A model jet without wheels slides to a stop on grass, and it needs two runners under its belly. The thrower also holds the aircraft by the pair. Each runner stands in a belly slot; the slot's floor and rear end are the datum.

- Slot: 2.2 mm wide, 74.2 mm long. The belly skin is 3.3 to 5.1 mm below the slot floor.
- Ground: 24.5 mm below the slot floor with the aircraft level.
- Balance point: 41 mm ahead of the slot's rear end. The aircraft must rest steadily on the runners there.
- Load: up to 31 N upward on one runner at touchdown, while sliding forward.
- It must not dig in at the front, nor catch when the rear lands first.
- Keep it light.
- Quantity: 200 a year, two per aircraft.

At 31 N a thin plate is strong enough: a 2 mm plate cut by two slots still has about 34 mm² at its weakest level, so the direct stress stays below 1 MPa. I make it of PLA, printed solid on its side. The layers then lie in the plane of the plate, and landing loads do not pull them apart.

The plate fills the belly slot with 0.1 mm of glue on each face. Its lower edge is flat from about 21 to 56 mm ahead of the rear end, which puts the balance point at 41 mm inside the contact length. Both ends slope up and blend into the flat with a 12 mm radius, so the runner rides over grass from either end.

Two slots of 24 x 11 mm take out about 1.2 g. They lie below the belly skin and leave the glued edge whole.

The model, in FreeCAD:

```python
"""Skid. A runner under the balance point, on which the jet comes down after two smaller runners under its fan nacelles; the belly pair is also the grip for the throw.
Y and Z are measured from the aircraft's origin, not the slot's: Y runs to the nose and Z up, with the slot's floor at Z = -15.5 and the plate's rear end at Y = 222. X = 0 is the middle of the plate's own thickness."""

import FreeCAD as App
import Part
from FreeCAD import Vector

DATUM = 40  # the wing's chord plane (Z = 0) above the ground
SKID_Y, SKID_T, Z_SKID = (222, 296), 2, -15.5


def slot(y, z, length, height):
    x, r = -SKID_T / 2, height / 2
    a, b = y - length / 2 + r, y + length / 2 - r
    edges = [
        Part.LineSegment(Vector(x, a, z - r), Vector(x, b, z - r)).toShape(),
        Part.Arc(Vector(x, b, z - r), Vector(x, b + r, z), Vector(x, b, z + r)).toShape(),
        Part.LineSegment(Vector(x, b, z + r), Vector(x, a, z + r)).toShape(),
        Part.Arc(Vector(x, a, z + r), Vector(x, a - r, z), Vector(x, a, z - r)).toShape(),
    ]
    return Part.Face(Part.Wire(edges)).extrude(Vector(SKID_T, 0, 0))


y0, y1 = SKID_Y
points = [(y0, Z_SKID), (y0, Z_SKID - 7), (y0 + 16, -DATUM), (y1 - 12, -DATUM), (y1, Z_SKID - 10), (y1, Z_SKID)]
outline = Part.makePolygon([Vector(-SKID_T / 2, y, z) for y, z in points + points[:1]])
skid = Part.Face(outline).extrude(Vector(SKID_T, 0, 0))

# the two bottom corners, across the plate's thickness
corners = [e for e in skid.Edges if abs(e.CenterOfMass.x) < 0.01 and abs(e.CenterOfMass.z + DATUM) < 0.01]
skid = skid.makeFillet(12, corners)

for y in (y0 + 24, y1 - 22):
    skid = skid.cut(slot(y, -28, 24, 11))

result = skid
Part.show(result)
```
